When a child forces the robot's body beyond its 65° of travel, something solid has to stop it before the gears suffer. Design the piece on the left of the hip axle that does this; another on the right takes half the load.

The axle is a 5 mm steel hexagon and stands still. The pelvis turns round it and carries two pairs of ribs, at radii of 15 and 18.5 mm, each rib 1.2 mm thick. The contact faces of each pair lie 5 mm to the side of a radial line; the two lines are 66.8° apart, and your part stands between the pairs. With the body upright, a corner of the hexagon points 0.9° inside one of these lines.

Take the outer end face as datum: a hub of 9.5 mm diameter bears there. The ribs reach 4 mm inward from it. A sleeve of 8.8 mm diameter bears on your part at 8.5 mm.

Design for 1.35 N m in either direction. It is used indoors, and we need 50,000 a year.

A lever fixed to the axle and standing between the ribs stops both directions with one arm. Its sides must lie 5 mm from its middle line to meet the rib faces squarely, so it is 10 mm wide. At 20 mm long it covers the outer rib, whose far side lies at 19.1 mm. It is 4 mm thick, the full depth that the ribs reach. It lies over that corner of the hexagon, so the body meets it 0.9° past each end of its 65°.

The ribs press at a mean radius of 16.8 mm: 1,350 / 16.8 = 80 N. Where the arm leaves its boss, bending is 80 × 11 / (4 × 10² / 6) = 13 MPa, which is low for acetal.

The boss is 11.2 mm across and 8.5 mm long, so it fills the space between hub and sleeve and passes their thrust on. Its hexagon is moulded 0.08 mm tight and true for 7.5 mm, since any play there would let the body rattle at its stop. Everything draws along the axle in a simple injection mould.

The model, in CadQuery:

```python
"""Stop lever."""

import math
import cadquery as cq

BOSS_DRAFT = 0.7
HIP_HEX = 5
HIP_HUB_END = 30
HEX_GRIP = 0.08  # hubs are pressed on their hexagons, so that the body has no play on its axle
HEX_LAND = 7.5
STOP_LEVER = (20, 10, 4)
LEVER_SEAT = 21.5


def hexagon(flats, base, top, mouth):
    """A hexagonal bore: true to size from base to top, and drafted from there to its mouth."""
    corners = 2 * flats / math.sqrt(3)
    mouth_flats = flats + 2 * (mouth - top) * math.tan(math.radians(BOSS_DRAFT))
    land = cq.Workplane("XY").workplane(offset=base).polygon(6, corners).extrude(top - base)
    end = (
        cq.Workplane("XY")
        .workplane(offset=top)
        .polygon(6, corners)
        .workplane(offset=mouth - top)
        .polygon(6, 2 * mouth_flats / math.sqrt(3))
        .loft(ruled=True)
    )
    return land.union(end)


def make_stop_lever():
    """Pressed on the hip axle: it takes a hand that forces the body beyond its travel."""
    length, width, thickness = STOP_LEVER
    height = HIP_HUB_END - LEVER_SEAT
    hub = cq.Workplane("XY").circle(width / 2 + 0.6).extrude(height, taper=1)
    outline = cq.Sketch().rect(length, width).vertices().fillet(0.6)
    arm = (
        cq.Workplane("XY")
        .placeSketch(outline)
        .extrude(thickness, taper=0.5)
        .translate((length / 2, 0, 0))
    )
    return hub.union(arm).cut(hexagon(HIP_HEX - HEX_GRIP, 0, HEX_LAND, height))


result = make_stop_lever()
```
